The underside of a six-legged walking robot, holding leg servos and battery; 12 a year. Datum: body centre, x forward, y left, z up, in mm.

1. Six servos, axes vertical at (±93.6, ±50.8) and (0, ±73.5), bodies pointing inward, diagonally at the corners. Lower faces at z -14.5, each with four 2 mm screw lugs, 8.3 and 32.75 from the axis and 10.25 to either side. Between them a pad, 14 wide, stands 1.5 proud. On each axis a horn, 19.5 across, turns at z -14.9 to -18.5 and carries the leg, which swings 55 degrees either way, but only 45 toward the end walls.
2. A flat plate lies over everything, underside at z 14.5.
3. A leg pushes up with 12.5 N, 150 from its axis.
4. A battery, 112 x 40 x 26, its middle at x -9, enters from below with its leads. Where they pass, from x 59 forward, a glued-in plastic guard covers the edge of the opening. Its cover has M3 screws at (±50, ±28).
5. M3 screws driven from below: (102.3, ±27.5) and (-102, ±22) clamp tub to plate; (37, ±27.5) reach the plate alone. So do a lidar's three, at (92.5, ±12) and (76.5, 0), through the battery's opening.
6. Front: display glass 36 x 12.5 at z 3, behind the wall, with 33 x 11 of it to show; M3 screws at y ±8, z -6.3. Right side, x 45, z 0: M12 charge socket with flats 11 apart.

The leg's moment is 12.5 N x 0.15 m = 1.9 N m. Floor and upper plate, 30.5 mm apart at mid-thickness, take it as about 62 N each in their own plane, or some 15 N a screw. Sheet of 1.52 mm is ample, and 5052 bends at an inside radius of one thickness.

One laser-cut blank gives the floor, two end walls and four side walls. The end walls turn inward at z 14.5 as lips, which the plate rests on and the end screws clamp. The side walls stop 0.2 mm short, so the servos alone set the height there.

Slots 14.5 mm wide clear the servos' pads. The battery window is 168 x 45 mm with a narrower nose in front for the leads. Clinch nuts hold its cover, since the sheet is too thin to tap. Holes of 7 mm pass the driver to the upper screws. The socket's hole has two flats against turning. The rear wall has six 4 mm holes and a slot. Edges are brushed to R0.2 while the blank is flat.

The part in build123d (millimetres):

```python
"""Chassis tub. The floor, with two end walls and four side walls bent up from it. Every cut edge is brushed to R0.2 while the blank is flat; drawn square"""

from build123d import *

T = 1.52
BEND = 2 * T  # outside radius; the inside radius is one thickness
RELIEF = 1.5
CLEAR = {2: 2.2, 2.5: 2.8, 3: 3.4}
CLINCH_SHANK = (4.2, 0.9)
FAR = 300  # a cut right through
CORNER_X, CORNER_Y, MIDDLE_Y = 93.6, 50.8, 73.5
LEGS = {  # swing axis and neutral heading
    "RF": (CORNER_X, -CORNER_Y, -45), "RM": (0, -MIDDLE_Y, -90), "RR": (-CORNER_X, -CORNER_Y, -135),
    "LF": (CORNER_X, CORNER_Y, 45), "LM": (0, MIDDLE_Y, 90), "LR": (-CORNER_X, CORNER_Y, 135)}
SERVO_TAIL = 35.1
SERVO_FACE = 14.5
LUG_X = (8.3, 32.75)
LUG_Y = 10.25
LUG_R = 3
FRONT_LUGS, REAR_LUGS = ([(x, LUG_Y), (x, -LUG_Y)] for x in LUG_X)
PAD_PLAY = 0.3
CHEEK_R = 10
CASE_OUT = SERVO_FACE + T  # outside of a sheet that lies on the case
TUB_END, TUB_SIDE, WALL_HALF, WALL_BEND_HALF, WALL_TOP, WALL_ROOT = 110.5, 59, 41, 32, 14.3, 11
FLOOR_X, FLOOR_Y = TUB_END - BEND - 1, TUB_SIDE - BEND - 1
FLOOR = [(FLOOR_X, 38, 2), (CORNER_X, 38), (76.6, FLOOR_Y)]  # a quarter
WALL_NOTCH = (3, 8.5, 5.5)  # depth, half height outside and inside
SIDE_WALL, SIDE_BEND, LIP_X, WING_TOP = (15.5, 73), (21, 66), 97, 13.2
DISPLAY_WINDOW, DISPLAY_Z, DISPLAY_SCREWS = (33, 11), 3, [(8, -6.3), (-8, -6.3)]
REAR_HOLES, REAR_HOLE_D, REAR_SLOT = [(y, z) for y in (-16, 16) for z in (-7.4, 0, 7.4)], 4, (16, 4)
ACCESS_D = 7
HATCH_WINDOW = [(-70, 22.5), (50, 22.5), (56, 16.2), (98, 16.2)]  # a half; its nose lets the pack's leads out with the hatch, and a driver in to the lidar's screws
HATCH_SCREWS = [(x, y) for x in (-50, 50) for y in (-28, 28)]
JACK_X = 45
JACK_NECK = (12, 14)
JACK_FLATS = 11
JACK_PLAY = 0.2
HOOD_FRONT_SCREWS, HOOD_REAR_SCREWS = [(102.3, 27.5), (102.3, -27.5)], [(37, 27.5), (37, -27.5)]
REAR_FOOT_SCREWS = [(-102, 22), (-102, -22)]


def outline(corners, r=0):
    """A closed outline. A corner is (x, y), rounded by r, or (x, y, radius)."""
    with BuildSketch() as sketch:
        with BuildLine():
            Polyline(*[c[:2] for c in corners], close=True)
        make_face()
        for x, y, radius in ((*c, r)[:3] for c in corners):
            if radius:
                fillet(sketch.vertices().sort_by_distance((x, y, 0))[0], radius)
    return sketch.sketch


def about_x(half):
    return [*half, *[(x, -y, *r) for x, y, *r in reversed(half)]]


def about_y(half):
    return [*half, *[(-x, y, *r) for x, y, *r in reversed(half)]]


def strip(corners, t=T, width=None):
    """The section of a bent sheet along its middle line."""
    with BuildSketch() as sketch:
        with BuildLine():
            FilletPolyline(*corners, radius=1.5 * t)
        trace(line_width=width or t)
    return sketch.sketch


def holes(places, d):
    with BuildSketch() as sketch:
        with Locations(*places):
            Circle(d / 2)
    return sketch.sketch


def rectangle(x0, x1, y0, y1):
    return [(x0, y0), (x1, y0), (x1, y1), (x0, y1)]


def span(*limits):
    return outline(rectangle(*limits))


SERVO_SEATS = [Pos(x, y) * Rot(0, 0, heading + 180) for x, y, heading in LEGS.values()]
JACK_SEAT = Pos(JACK_X, -TUB_SIDE) * Rot(90, 0, 0)


def hatch_window(larger=0):
    with BuildSketch() as sketch:
        add(outline(about_x(HATCH_WINDOW), 5))
        if larger:
            offset(amount=larger)
    return sketch.sketch


def chassis_plate(quarter):
    """A plate with two round ears at each swing servo."""
    half = LUG_Y + LUG_R
    with BuildSketch() as sketch:
        add(outline(about_x(about_y(quarter))))
        with Locations(*SERVO_SEATS):
            add(span(-CHEEK_R - T, LUG_X[0], -half, half), mode=Mode.SUBTRACT)
            add(span(LUG_X[0], SERVO_TAIL, -half, half))
            add(holes(FRONT_LUGS, 2 * LUG_R))
    return sketch.sketch


def servo_openings():
    """For each swing servo, a slot round its raised pad and four screw holes."""
    half = LUG_Y - LUG_R
    with BuildSketch() as sketch:
        with Locations(*SERVO_SEATS):
            add(outline(about_x([(0, half), (SERVO_TAIL + PAD_PLAY, half, 0.8)])))
            add(holes(FRONT_LUGS + REAR_LUGS, CLEAR[2]))
    return sketch.sketch


def wall(ends, bend, top):
    """The face of a tub wall: notched at both ends, and relieved beside its bends."""
    depth, outer, inner = WALL_NOTCH
    corners = []
    for end, root, s in ((ends[1], bend[1], 1), (ends[0], bend[0], -1)):
        half = [(root, WALL_ROOT), (root + s * RELIEF, WALL_ROOT), (root + s * RELIEF, top, 0.5), (end, top, 2), (end, outer, 1.5), (end - s * depth, inner, 1.5)]
        corners += about_x(half)[::s]
    return outline(corners)


floor = -SERVO_FACE - T / 2
with BuildPart() as tub:
    with BuildSketch(Plane.XY.offset(-CASE_OUT)):
        add(chassis_plate(FLOOR))
    extrude(amount=T)
    with BuildSketch(Plane.XZ):
        add(strip(about_y([(LIP_X, SERVO_FACE - T / 2), (TUB_END - T / 2, SERVO_FACE - T / 2), (TUB_END - T / 2, floor)])))
    extrude(amount=WALL_BEND_HALF, both=True)
    with BuildSketch(Plane.YZ.offset(TUB_END - T / 2), Plane.YZ.offset(T / 2 - TUB_END)):
        add(wall((-WALL_HALF, WALL_HALF), (-WALL_BEND_HALF, WALL_BEND_HALF), WING_TOP))
    extrude(amount=T / 2, both=True)
    for s in (1, -1):
        ends, bend = (sorted(s * x for x in pair) for pair in (SIDE_WALL, SIDE_BEND))
        with BuildSketch(Plane.YZ.offset(bend[0])):
            add(strip(about_y([(TUB_SIDE - T / 2, WALL_TOP), (TUB_SIDE - T / 2, floor)])))
        extrude(amount=bend[1] - bend[0])
        with BuildSketch(Plane.XZ.offset(TUB_SIDE - T / 2), Plane.XZ.offset(T / 2 - TUB_SIDE)):
            add(wall(ends, bend, WALL_TOP))
            add(span(bend[0] - RELIEF, bend[1] + RELIEF, 0, WALL_TOP))
        extrude(amount=T / 2, both=True)
    with BuildSketch(Plane.XY.offset(-CASE_OUT)):
        add(servo_openings())
        add(holes(HOOD_FRONT_SCREWS + HOOD_REAR_SCREWS + REAR_FOOT_SCREWS, ACCESS_D))
        add(hatch_window())
        add(holes(HATCH_SCREWS, CLINCH_SHANK[0]))
    extrude(amount=T, mode=Mode.SUBTRACT)
    with BuildSketch(Plane.XY.offset(SERVO_FACE)):
        add(holes(HOOD_FRONT_SCREWS + REAR_FOOT_SCREWS, CLEAR[3]))
    extrude(amount=-T, mode=Mode.SUBTRACT)
    with BuildSketch(Plane.YZ.offset(TUB_END)):
        with Locations((0, DISPLAY_Z)):
            RectangleRounded(*DISPLAY_WINDOW, 1)
        add(holes(DISPLAY_SCREWS, CLEAR[3]))
    with BuildSketch(Plane.YZ.offset(T - TUB_END)):
        add(holes(REAR_HOLES, REAR_HOLE_D))
        SlotOverall(*REAR_SLOT, rotation=90)
    with BuildSketch(Plane(JACK_SEAT)):
        Circle((JACK_NECK[0] + JACK_PLAY) / 2)
        Rectangle(FAR, JACK_FLATS + JACK_PLAY, mode=Mode.INTERSECT)
    extrude(amount=-T, mode=Mode.SUBTRACT)

result = tub.part
```
